A humanoid's neck nods ±36° about a lateral axis in the collar, with a drive at one end, and this post carries the other end on a 5 × 10 × 4 mm ball bearing whose pin is fixed in the neck's fork. Counted from the nod axis, two upright frame plates have their inner faces 42 mm in front and 30 mm behind, each with 3.4 mm holes 31 and 38 mm below the axis and 2.5 mm inboard of the bearing's outer face; the fork's leg runs 2.6 mm outboard of the bearing's outer face; and a 67 mm shoulder drive crosses underneath, centred 6 mm in front of the axis, with its top 34.3 mm down. Neck and head weigh about 0.9 kg, and 1,000 posts are needed a year.

The load is only about 9 N, so the neighbours shape this part. It is a flat upside-down T, milled from 5 mm 6061 bar: a crossbar 72 mm long between the frame plates, and an upright 18 mm wide up to the bearing.

The crossbar is 14 mm high at its ends, where two M3 threads go into each edge. Over the shoulder drive it is cut away to 5 mm, which leaves 1.8 mm of air. Even if the thin part ran the whole length, 9 × 72 / 8 = 81 N mm on a 5 × 5 mm section would be about 4 MPa.

The bearing is pressed into a 9.99 mm pocket, 4 mm deep, from the fork's side. An 8 mm hole behind it leaves a lip 1 mm wide as a stop. The 5 mm thickness suits both the pocket and the edge threads. Inside corners have the cutter's 3.5 mm radius.

CAD program (CadQuery, mm):

```python
"""Idler post."""

import math
import cadquery as cq

NECK_Y, NECK_Z = 6, 282
PITCH = {2: 0.4, 2.5: 0.45, 3: 0.5, 4: 0.7}
SMALL_CUTTER = 3.5


def tan(angle):
    return math.tan(math.radians(angle))


def tap_drill_depth(size, depth):
    return depth + 3.5 * PITCH[size]


def tapped(size, depth):
    """A blind tapped hole, down from z = 0."""
    core, floor = (size - PITCH[size]) / 2, tap_drill_depth(size, depth)
    return (
        cq.Workplane("XZ")
        .polyline([(0, 0), (size / 2, 0), (size / 2, -depth), (core, -depth), (core, -floor), (0, -floor - core * tan(20))])
        .close()
        .revolve(360, (0, 0), (0, 1))
    )


FRAME_Y = 36
NECK_SEAT_T = 5
IDLER_BEARING = (5, 10, 4)
IDLER_SEAT = IDLER_BEARING[1] - 0.01
NECK_SCREWS = (244, 251)


def neck_post(top_r):
    """The post that bridges the frame over the shoulder drive; its origin is on the nod axis, x runs to the rear and y up."""
    low, arch_z, high = NECK_SCREWS[0] - 3.5 - NECK_Z, NECK_SCREWS[1] - 1.5 - NECK_Z, NECK_SCREWS[1] + 3.5 - NECK_Z
    front, back = -FRAME_Y - NECK_Y, FRAME_Y - NECK_Y
    inside_corners = cq.selectors.BoxSelector((front + 21, arch_z - 1, -1), (back - 19, high + 1, NECK_SEAT_T + 1))
    return (
        cq.Workplane("XY")
        .moveTo(-top_r, 0)
        .lineTo(-top_r, high)
        .lineTo(front, high)
        .lineTo(front, low)
        .lineTo(front + 10, low)
        .lineTo(front + 22, arch_z)
        .lineTo(back - 22, arch_z)
        .lineTo(back - 10, low)
        .lineTo(back, low)
        .lineTo(back, high)
        .lineTo(top_r, high)
        .lineTo(top_r, 0)
        .threePointArc((0, top_r), (-top_r, 0))
        .close()
        .extrude(NECK_SEAT_T)
        .edges("|Z")
        .edges(inside_corners)
        .fillet(SMALL_CUTTER)
    )


post = (
    neck_post(9)
    .faces("<Z")
    .workplane(origin=(0, 0, 0))
    .cboreHole(IDLER_BEARING[1] - 2, IDLER_SEAT, IDLER_BEARING[2])
)

for side in (1, -1):
    for z in NECK_SCREWS:
        post = post.cut(
            tapped(3, 5)
            .rotate((0, 0, 0), (0, 1, 0), 90 * side)
            .translate((side * FRAME_Y - NECK_Y, z - NECK_Z, NECK_SEAT_T / 2))
        )

result = post
```
